Below a robot's knee a slim tube disappears into a much wider sleeve. Design the transition between them. It closes the sleeve's upper end and keeps it concentric with the tube.

Distances run along the shin from the knee's centre. The knee is a 90 mm ball. The stainless tube is 38.1 mm in diameter and runs right through. The stainless sleeve measures 88.9 mm outside with a 1.2 mm wall, and begins at 107 mm. At least 40 mm of bare tube should show between ball and transition. At the sleeve's far end a plug, welded to the sleeve but loose in the tube, keeps it centred and carries the foot, which hangs clear of the floor.

The part alone keeps sleeve, plug and foot from sliding off the tube; together they weigh about 21 N. Tube, transition and sleeve become one limb, which is then satin polished, so the joints must be easy to dress flush. Six a year.

With only 21 N to carry, fit and weldability decide the shape. The ring is turned from 304 bar, the same metal as tube and sleeve, so welds and polish match.

Its bore is 38.4 mm, which slides over the tube, but only for the first 3 mm. Behind that the ring is hollowed out. A cone rises from a 43.4 mm nose to the sleeve's full 88.9 mm within 8 mm, and a 1 mm rim meets the sleeve's edge flush for the weld. The wall stays about 3 mm thick, so it won't burn through beside the thin sleeve.

A spigot of 86.2 mm enters the sleeve by 5 mm with 0.3 mm of play and centres it before welding. The cone and rim take 9 mm, so the nose sits 98 mm from the knee's centre and about 57 mm of tube stays bare.

The part in CadQuery (millimetres):

```python
"""Shin ring."""

import cadquery as cq

LEAD_IN = 0.5

SLEEVE_WALL = 1.2
SHIN_CORE = 38.1
SHIN_SLEEVE = 88.9
SHIN_RING_L = 9


def ring_line(core, sleeve, length):
    """An end ring: its nose on z = 0, a cone up to the sleeve, a spigot into it; bored out from behind."""
    bore, r, spigot = core / 2 + 0.15, sleeve / 2, sleeve / 2 - SLEEVE_WALL - 0.15
    return [(bore, 0), (bore + 2.5, 0), (r, length - 1), (r, length), (spigot, length), (spigot, length + 5 - LEAD_IN), (spigot - LEAD_IN, length + 5), (spigot - 2, length + 5),
            (spigot - 2, length + 1), (bore + 1, 3), (bore, 3)]


SHIN_RING_LINE = ring_line(SHIN_CORE, SHIN_SLEEVE, SHIN_RING_L)

result = cq.Workplane("XZ").polyline(SHIN_RING_LINE).close().revolve(360, (0, 0), (0, 1))
```
